Underwater vehicle, ballast in two places: crews take weights off when they go from salt to fresh water, and add them when they go back.
- Both places have two level M5 studs, 60 mm apart, with nuts. Heights below count from a datum 60 mm above the studs.
- Stern: between two upright plates 110 mm apart, inside a round shell of 106.5 mm radius about the datum. A cable gland reaches down to 33 mm below the datum.
- Bow: a tub with walls 111.5 mm apart at the studs, closing by 3 degrees a side, and its floor 98 mm below the datum.
- The bow stack may be 40 mm thick and must reach 1.5 kg.
- Steps of about 0.2 kg; finer ones are provided for.
- It should come off with the nuts only slackened, as dropped nuts are lost. The tub or the shell is taken off first.
- Permanently in seawater.
- One shape for both places, 300 a year.

The bow stack settles the material: 1.5 kg in 40 mm needs a dense one. A 5 mm plate of stainless 316 in the room available weighs 210 g, so seven make 1.47 kg in 35 mm and leave space for thin shims. Aluminium would give about 70 g a plate.

The outline is 108 mm wide and runs from 42 to 94 mm below the datum, clear of the gland above and the tub's floor below. Its lower corners follow a 102 mm radius, which suits both the round shell and the closing tub. Corners are rounded by 4 mm for wet hands.

Two 5.5 mm slots run from the studs up to the top edge. With the tub or the shell off and the nuts slack, a plate drops off downward and the nuts stay on their studs; the plates that remain must be held until the nuts are tight again. A flat shape with slots is a plain laser cut.

The model, in CadQuery:

```python
"""Trim plate."""

import cadquery as cq

CLEAR = {2: 2.4, 3: 3.4, 4: 4.5, 5: 5.5, 6: 6.6}
TRIM_R, TRIM_HALF, TRIM_TOP, TRIM_HEIGHT, TRIM_STUDS = 102, 54, -42, 52, [(-30, -60), (30, -60)]  # slotted: with the nuts slack, a plate drops off its studs
TRIM_T = 5


def trim_weight(thickness):
    outline = (
        cq.Workplane("XY")
        .center(0, TRIM_TOP - TRIM_HEIGHT / 2)
        .rect(2 * TRIM_HALF, TRIM_HEIGHT)
        .extrude(thickness)
    )
    plate = (
        cq.Workplane("XY")
        .circle(TRIM_R)
        .extrude(thickness)
        .intersect(outline)
        .edges("|Z")
        .fillet(4)
    )
    slots = (
        cq.Workplane("XY")
        .pushPoints([(x, y + TRIM_R / 2) for x, y in TRIM_STUDS])
        .slot2D(TRIM_R + CLEAR[5], CLEAR[5], 90)
        .extrude(thickness)
    )
    return plate.cut(slots)


result = trim_weight(TRIM_T)
```
